- A wafer robot's arm stands on a hollow ram that rises out of the lift column. Beside the arm's shoulder the ram is open at the top, so that fitters can reach plugs and the arm belt's tensioning screws. This part closes that opening on one side.
- Datum: the centre of the ram's section, at its top. The ram is 117 mm deep (x) and reaches 151 mm to the side (y). Its outer corners are cut off by 15 x 15 mm.
- The seat lies 4 mm below the top, from y = 70 mm outward. The shoulder's flank stands at y = 70 mm. Its ear lies against the ram's face at x = 58.5 mm, out to y = 82 mm and up to the ram's top.
- M4 threads: x ±35.5, y 144 mm, and x ±51.5, y 77 mm.
- The ram slides through a frame with 2 mm of clearance. The arm sweeps 3 mm above the ram's top.
- Fitters want a 36 mm service opening at x -10, y 104 mm. Its cap is 55 mm wide and 2 mm thick, with three M2 screws on a 46 mm circle.
- 200 a year, for clean room use.

This is a lid that must not stand out anywhere: the frame passes 2 mm beside it and the arm 3 mm above.

It is a plate of 116.5 x 80.5 mm, milled from 6061. At 4 mm thick it fills the seat and ends flush with the ram.

- Its outer corners are cut 15 x 15 mm like the ram's. Square ones would hit the frame as the ram moves.
- The inner edge stops at y = 70.5 mm, which leaves 0.5 mm to the shoulder's flank. The edge beside the shoulder's ear is set back 0.5 mm too, to x = 58 mm. Flush with the ram's face it would touch the ear, and a plate a tenth too long would jam there.
- Four countersunk M4 screws hold it. A button head would stand 2.2 mm high and leave the arm only 0.8 mm.
- The 36 mm service opening has three M2 threads round it. They go through the full 4 mm, ten turns, which is plenty for a small cap. The cap lies on top and leaves the arm 1 mm, so its screws need countersunk heads too.

Only the small cap rests on the hatch, so it needs no ribs.

CAD program (CadQuery, mm):

```python
"""Near hatch. z = 0 is the ram's top. The ram's centre lies at x = -74.5, and x and y point the other way from the brief's:
the brief's (x, y) is (-74.5 - x, -y) here."""

import cadquery as cq

RAM_X = (-133, -16)
RAM_HALF = 151
RAM_CORNER = 15
RAM_MID = sum(RAM_X) / 2
RAM_BOSS_Y = 77
HATCH_T = 4
CAP_AT = (-64.5, -104)
PORT_D = 36
SHOULDER_R = 70
HATCH_SCREW_D = 4
HATCH_CLEARANCE_D = 4.5
CAP_SCREW_D = 2
CAP_SCREW_PCD = 46
SIDES = (-1, 1)

HATCH_SCREWS = [(RAM_MID + side * x, -y) for side in SIDES for x, y in ((35.5, 144), (51.5, RAM_BOSS_Y))]

front, back = RAM_X[0] + 0.5, RAM_X[1]  # the front edge clears the shoulder's ear
shoulder = -(SHOULDER_R + 0.5)

result = (
    cq.Workplane("XY")
    .polyline([
        (back, shoulder),
        (back, -RAM_HALF + RAM_CORNER),
        (back - RAM_CORNER, -RAM_HALF),
        (front + RAM_CORNER, -RAM_HALF),
        (front, -RAM_HALF + RAM_CORNER),
        (front, shoulder),
    ])
    .close()
    .extrude(-HATCH_T)
    .faces(">Z")
    .workplane(origin=(0, 0, 0))
    # Clearance holes, with their countersinks
    .pushPoints(HATCH_SCREWS)
    .cskHole(HATCH_CLEARANCE_D, 2 * 1.12 * HATCH_SCREW_D, 90)
    .pushPoints([CAP_AT])
    .hole(PORT_D)
    # Tapped holes
    .center(*CAP_AT)
    .polarArray(CAP_SCREW_PCD / 2, 0, 360, 3)
    .hole(CAP_SCREW_D)
)
```
